This is the first segment of the middle finger in a child's wrist-driven hand. It links the palm to the fingertip piece.

Datum: knuckle pin, x along the finger, z out of its back.
- Palm's tongue at x 0: 8.8 mm wide, round eye of 4.8 mm radius, stop face leaning 30° forward above the pin.
- Fingertip piece's tongue at x 31: 8.8 mm wide, eye of 3.5 mm radius, upright stop face.
- Both pins: 2.5 mm, parallel, 13.8 mm long, with 90° conical ends 3.3 mm across: one is the head, the other is flared once the pin is in. They must not turn in this piece.
- Each joint closes by 70° from straight. Below the pins, the palm and the fingertip piece each slope back by 35°, which is half the room for it.
- A 0.6 mm cord pulls with up to 55 N. It enters 4 mm below the knuckle pin and leaves 3.3 mm below the other.
- A 0.45 mm spring leg, 7 mm long, lies 2.5 mm above each pin.
- Knock: 30 N, backward or sideways, at x 68.
- The next finger's axis is 16.7 mm away.
- Sweat and sand; 150 a year.

Two tongues come in, so the segment is a fork at both ends with a barrel between.

A curved cord channel inside a piece needed 150 times a year points to sintered PA12. The channel is 1.8 mm wide and turns on 3 mm saddles, where the cord presses with 55 / (3.3 × 0.6) = 28 MPa of the nylon's 48.

The forks are 14.3 mm wide, which covers the pins and leaves 2.4 mm to an equal neighbour. A 9.3 mm slot leaves cheeks 2.5 mm thick. The sideways knock puts 30 × 68 / 11.8 = 173 N on each, or about 19 MPa beside the pin hole. Between the forks the barrel narrows to 13.1 mm.

Shoulders above the pins meet the stop faces when the finger is straight. Below the pins, 35° bevels and the neighbours' own 35° give room for 70° of closing.

The pin holes are printed 0.8 mm small, then drilled and reamed in line to 2.45 mm, so the pins sit tight. Countersinks take their ends below the surface.

The model, in CadQuery:

```python
"""Middle first."""

import math
import cadquery as cq

JOINT_RANGE = 70  # from the shoulders on the back to the bevels on the palm side
PIN, GAP, WEB, WIRE, COIL, KNUCKLE, EYE = 13.8, 3.5, 2.65, 0.45, 2.5, 4.8, 3.5
BASE_DROP, JOINT_DROP = 4, 3.3
WIDTH, HEIGHT, BACK, FIRST = 13.5, 13.5, 5.5, 31
WAIST, BARREL_FULL, FORK_FULL, FORK_SWELL, KNUCKLE_RISE = 0.2, 2.5, 3.2, 0.25, 1.05
KNUCKLE_LEAN = 30  # slope of the shoulder on which a knuckle stops
PIN_D = 2.5
PIN_TIGHT = 2.45
PIN_SINK = 0.55
LOBE_R = 3.2
FORK_EDGE_R = 0.5
SEAM = 0.5
TONGUE_PLAY = 0.3
FORK_LEG = 7
SEAT_H = 1.6
CORD_D = 0.6
CHANNEL_D = 1.8
SADDLE_R, MOUTH_SLOPE, RUN_OUT = 3, 42, 1.5
WAY_R, LAY_R = SADDLE_R + CHANNEL_D / 2, SADDLE_R + CORD_D / 2  # the middles of channel and cord round a saddle
WINDOWS = (2, 1)
SIDES = (-1, 1)


def tan(degrees):
    return math.tan(math.radians(degrees))


def oval(x, y0, y1, z0, z1, n=2.3, mid=None):
    """A rounded section across X that starts at z0; n is its fullness and mid the height of its widest line."""
    mid = (z0 + z1) / 2 if mid is None else mid
    fine = []
    for k in range(721):
        s, c = math.sin(k * math.pi / 360), -math.cos(k * math.pi / 360)
        r = (abs(s) ** n + abs(c) ** n) ** (-1 / n)
        fine.append(cq.Vector(x, (y0 + y1) / 2 + (y1 - y0) / 2 * r * s, mid + r * c * (z1 - mid if c > 0 else mid - z0)))
    return fine


def sections(rows, count=16):
    """One smooth wire for each row, to be lofted."""
    wires = []
    for row in rows:
        fine = oval(*row)
        run = [0]
        for a, b in zip(fine, fine[1:]):
            run.append(run[-1] + (b - a).Length)
        points = []
        for k in range(count):
            s = run[-1] * k / count
            i = max(j for j, length in enumerate(run) if length <= s)
            points.append(fine[i] + (fine[i + 1] - fine[i]) * ((s - run[i]) / (run[i + 1] - run[i])))
        edge = cq.Edge.makeSpline(points, periodic=True, parameters=list(range(count + 1)))
        wires.append(cq.Wire.assembleEdges([edge]))
    return wires


def sloped(slope):
    return math.cos(math.radians(slope)), math.sin(math.radians(slope))


def on_saddle(saddle, slope, radius=WAY_R):
    """The point (x, z) at which a way of that slope touches the round about a saddle."""
    dx, dz = sloped(slope + 90)
    return saddle[0] + radius * dx, saddle[1] + radius * dz


def saddle_at(x, z):
    """The middle of the saddle that holds a level cord at x, z."""
    return x, z - LAY_R


def set_back(drop):
    """How far from its pin a saddle lies, so that the bevel leaves all of it that the cord uses."""
    x, z = on_saddle(saddle_at(0, -drop), MOUTH_SLOPE, SADDLE_R)
    return -z * tan(JOINT_RANGE / 2) - x


def channel():
    """The room that a cord runs in."""
    near = saddle_at(WINDOWS[0] + set_back(BASE_DROP), -BASE_DROP)
    far = saddle_at(FIRST - WINDOWS[1] - set_back(JOINT_DROP), -JOINT_DROP)
    between = math.degrees(math.atan2(far[1] - near[1], far[0] - near[0]))
    (x0, z0), (dx0, dz0) = on_saddle(near, MOUTH_SLOPE), sloped(MOUTH_SLOPE)
    (x1, z1), (dx1, dz1) = on_saddle(far, -MOUTH_SLOPE), sloped(-MOUTH_SLOPE)
    start = (x0 - RUN_OUT * dx0, z0 - RUN_OUT * dz0)
    path = (
        cq.Workplane("XZ")
        .moveTo(*start)
        .lineTo(x0, z0)
        .threePointArc(on_saddle(near, (MOUTH_SLOPE + between) / 2), on_saddle(near, between))
        .lineTo(*on_saddle(far, between))
        .threePointArc(on_saddle(far, (between - MOUTH_SLOPE) / 2), (x1, z1))
        .lineTo(x1 + RUN_OUT * dx1, z1 + RUN_OUT * dz1)
    )
    mouth = cq.Plane(origin=(start[0], 0, start[1]), xDir=(0, 1, 0), normal=(dx0, 0, dz0))
    return cq.Workplane(mouth).circle(CHANNEL_D / 2).sweep(path)


def fork_end(lean):
    """What is taken from the end of a first segment (lying toward +x) to leave shoulder, lobe and the bevel on the palm side."""
    side = (
        cq.Sketch()
        .polygon([(0, 0), (12 * tan(lean), 12), (-12, 12), (-12, -14), (14 * tan(JOINT_RANGE / 2), -14), (0, 0)])
        .circle(LOBE_R, mode="s")
        .vertices(cq.selectors.BoxSelector((-5, -5, -1), (5, 5, 1)))
        .fillet(FORK_EDGE_R)
    )
    return cq.Workplane("XZ").placeSketch(side).extrude(10, both=True)


def fork_slot(tongue_radius, window):
    """The slot between the lobes, with its window for the cord, the seat of the spring's leg and the pin's hole."""
    half = (GAP + 2 * WEB + SEAM) / 2
    opening = (
        cq.Workplane("XZ")
        .polyline([(-1, 0), (-1, -14), (window + 14 * tan(JOINT_RANGE / 2), -14), (window, 0)])
        .close()
        .extrude(half, both=True)
    )
    seat = (
        cq.Workplane("XY")
        .box(FORK_LEG + 1, GAP, SEAT_H, centered=(False, True, False))
        .translate((0, 0, COIL + WIRE / 2 - SEAT_H))
    )
    pin = cq.Workplane("XZ").circle(PIN_TIGHT / 2).extrude(10, both=True)
    return (
        cq.Workplane("XZ")
        .circle(tongue_radius + TONGUE_PLAY)
        .extrude(half, both=True)
        .union(opening)
        .union(seat)
        .union(pin)
    )


def at_far_end(tool):
    return tool.rotate((0, 0, 0), (0, 0, 1), 180).translate((FIRST, 0, 0))


waist, fork, belly = WIDTH / 2 - WAIST, PIN / 2 + FORK_SWELL, BACK - HEIGHT
rows = [*[(x, -fork, fork, belly + WAIST, BACK + KNUCKLE_RISE, FORK_FULL, 0) for x in (-4, 0)],
        (0.35 * FIRST, -waist, waist, belly, BACK, BARREL_FULL),
        (0.65 * FIRST, -waist, waist, belly + 2 * WAIST, BACK - WAIST, BARREL_FULL),
        *[(FIRST + x, -fork, fork, belly + WAIST, BACK, FORK_FULL, -0.5) for x in (0, 4)]]

segment = (
    cq.Workplane(obj=cq.Solid.makeLoft(sections(rows)))
    .cut(fork_end(KNUCKLE_LEAN))
    .cut(at_far_end(fork_end(0)))
)
# the outlines of both ends, without the seam that runs along the belly
segment = (
    segment.faces("%BSPLINE")
    .edges()
    .filter(lambda e: abs(e.Center().x - FIRST / 2) > FIRST / 4)
    .fillet(FORK_EDGE_R)
)
segment = (
    segment.cut(fork_slot(KNUCKLE, WINDOWS[0]))
    .cut(at_far_end(fork_slot(EYE, WINDOWS[1])))
    .cut(channel())
)
for side in SIDES:
    for x in (0, FIRST):  # countersinks for heads and flares
        apex = cq.Vector(x, side * (PIN / 2 - PIN_SINK - PIN_D / 2), 0)
        segment = segment.cut(cq.Workplane(obj=cq.Solid.makeCone(0, PIN_D, PIN_D, apex, cq.Vector(0, side, 0))))

result = segment
```
